Design the electrode that feeds three PTC tiles in a heating rod and carries their heat outward. Two face each other across the tiles, one per pole, in each of three rods: 120,000 a year.

Measure from the rod's centre. The tiles are 20 x 12 mm, centred at 0 and ±21.8 along the rod. Pegs of 1.8 mm, on the centreline at ±34.5, stand 0.3 mm past the tile faces. The film sleeve is 15.3 mm wide inside; a plug fills it beyond -41.5. A tube over ±39.5 is crimped flat and must leave lasting pressure on every tile.

At the positive end, each pole joins a nickel bar in a 0.5 mm slot. The bar lies 48.5 to 48.9 along the rod, its slots 5.8 mm to either side of the axis.

Each electrode carries 0.7 A, about 3.7 A when cold. The tiles reach 190 °C.

The electrode has to keep pressing on the tiles at 190 °C and weld cleanly to a nickel bar. Hard-rolled nickel 200 does both, stamped from 0.4 mm strip. The strip gets a slight lengthwise ridge toward the tiles; the crimp flattens it, and its spring force remains as contact pressure. The shape here is the flattened one.

The body is 74 x 14.4 mm. It covers the 63.6 mm row of tiles and overhangs their sides by 1.2 mm, yet stays 0.45 mm inside the sleeve on each side. Two 2 mm holes drop over the pegs, whose 0.3 mm height stays within the 0.4 mm strip.

The 2.8 mm tab runs along one long edge, centred 5.8 mm off the axis. Turned over, the same piece puts its tab on the other side, so one tool makes both poles. The tab ends at 49.5, 0.6 mm past the bar. It carries 0.7 / (2.8 × 0.4) = 0.6 A/mm².

The part in CadQuery (millimetres):

```python
"""Electrode. x and y count from the rod's centre; the face at z = 0 lies on the tiles, 1.25 mm off the axis, and the ridge rises from it."""

import cadquery as cq

FRAME_PEG_X = 34.5
ELECTRODE, TAB_W, TAB_END = (74, 14.4, 0.4), 2.8, 49.5
CORNER_R, EYE_D = 0.5, 2  # of stamped pieces


def pair(x, y):
    return [(-x, y), (x, y)]


def blank(outline, thickness):
    return cq.Workplane("XY").polyline(outline).close().extrude(thickness).edges("|Z").fillet(CORNER_R)


def electrode_outline():
    x, y = ELECTRODE[0] / 2, ELECTRODE[1] / 2
    return [(-x, -y), (x, -y), (x, y - TAB_W), (TAB_END, y - TAB_W), (TAB_END, y), (-x, y)]


electrode = (
    blank(electrode_outline(), ELECTRODE[2])
    .faces(">Z")
    .workplane(origin=(0, 0, 0))
    .pushPoints(pair(FRAME_PEG_X, 0))
    .hole(EYE_D)
)

result = electrode
```
